A chain drives one wheel of a field robot through this rotating axle. Datum is the wheel's middle plane; minus is the chain's side.

- Wheel: hub from -40 to +40, bore 20.04, 6 mm keyway.
- Bearings: 20 × 42 × 12, with their inner faces at -55 and +55.
- Sprocket: hub from -82 to -112, bore 20, 6 mm keyway.
- Loose sleeves fill -40 to -55 and -67 to -82. Nothing fills +40 to +55.

Wheel, minus bearing and sprocket go on from the chain's end, and the plus bearing from the other. All must be held endwise. On the plus side, end within 75 mm of the datum.

Torque is 45 N m, with peaks of 80 N m. Expect mud and water. We build 40 a year.

I turn it from C45, mainly for the keys. At 80 N m the key force is 8,000 N. The sprocket's 25 mm key bears on about 19 × 2.5 mm, which makes 168 MPa. The wheel's hub has room for a 50 mm key, which bears at less than half of that.

The empty gap from +40 to +55 becomes a solid collar, 26.5 mm in diameter. Everything on the chain's side can then be clamped against it by one M8 screw in the axle's end, tapped 20 mm deep. The axle stops 0.5 mm short of the sprocket's outer face, so the screw's washer presses on the sprocket and not on the axle.

On the far side a 1.3 mm groove takes a circlip that keeps the bearing against the collar.

Bearings and wheel sit on 20.01 mm. The last 35 mm at the chain's end is 19.96 mm, so the sprocket slides on by hand. The whole is 182 mm long and zinc plated.

The model, in CadQuery:

```python
"""Axle. z = 0 is the chain's end, and the wheel's middle plane lies at z = 111.5."""

import cadquery as cq

HUB_HALF = 40
AXLE_D = 20
COLLAR_D = 26.5
CHEEK_Y = 55
BEARING_W = 12
AXLE_SEAT = 20.01
AXLE_GROOVE = (19, 1.3)
AXLE_LAND = 3.5
AXLE_SPACER_L = CHEEK_Y - HUB_HALF
WHEEL_HUB_L = 30
SPROCKET_Y = CHEEK_Y + BEARING_W + AXLE_SPACER_L
AXLE_END = SPROCKET_Y + WHEEL_HUB_L - 0.5
AXLE_L = AXLE_END + CHEEK_Y + BEARING_W + AXLE_LAND
AXLE_TAP, AXLE_DRILL = 20, 25
KEY = 6
KEY_DEPTH = 3.5
HUB_KEY_L = 50
SPROCKET_KEY_L = 25
SPROCKET_KEY_Z = WHEEL_HUB_L / 2
SLIP = 0.04  # play of a shaft in its hub
CORE_D = 6.8


def turn(profile):
    """Revolves (radius, z) points about z."""
    return cq.Workplane("XZ").polyline(profile).close().revolve(360, (0, 0), (0, 1))


def ring(d, bore, length):
    return cq.Workplane("XY").circle(d / 2).circle(bore / 2).extrude(length)


AXLE_KEYS = [(AXLE_END, HUB_KEY_L), (SPROCKET_KEY_Z, SPROCKET_KEY_L)]  # middle and length


def axle_blank():
    r, seat, collar = AXLE_SEAT / 2, (AXLE_D - SLIP) / 2, AXLE_END + HUB_HALF
    return turn([
        (4, 0), (seat - 0.5, 0), (seat, 0.5), (seat, WHEEL_HUB_L + 5), (r, WHEEL_HUB_L + 6),
        (r, collar), (COLLAR_D / 2, collar), (COLLAR_D / 2, collar + AXLE_SPACER_L), (r, collar + AXLE_SPACER_L),
        (r, AXLE_L - 0.5), (r - 0.5, AXLE_L), (0, AXLE_L),
        (0, AXLE_DRILL + 2), (CORE_D / 2, AXLE_DRILL), (CORE_D / 2, AXLE_TAP), (4, AXLE_TAP),
    ])


result = axle_blank().cut(ring(COLLAR_D, *AXLE_GROOVE).translate((0, 0, AXLE_L - AXLE_LAND)))

for z, length in AXLE_KEYS:
    keyway = (
        cq.Workplane("YZ", origin=(AXLE_D / 2 - KEY_DEPTH, 0, z))
        .slot2D(length, KEY, 90)
        .extrude(KEY)
    )
    result = result.cut(keyway)
```
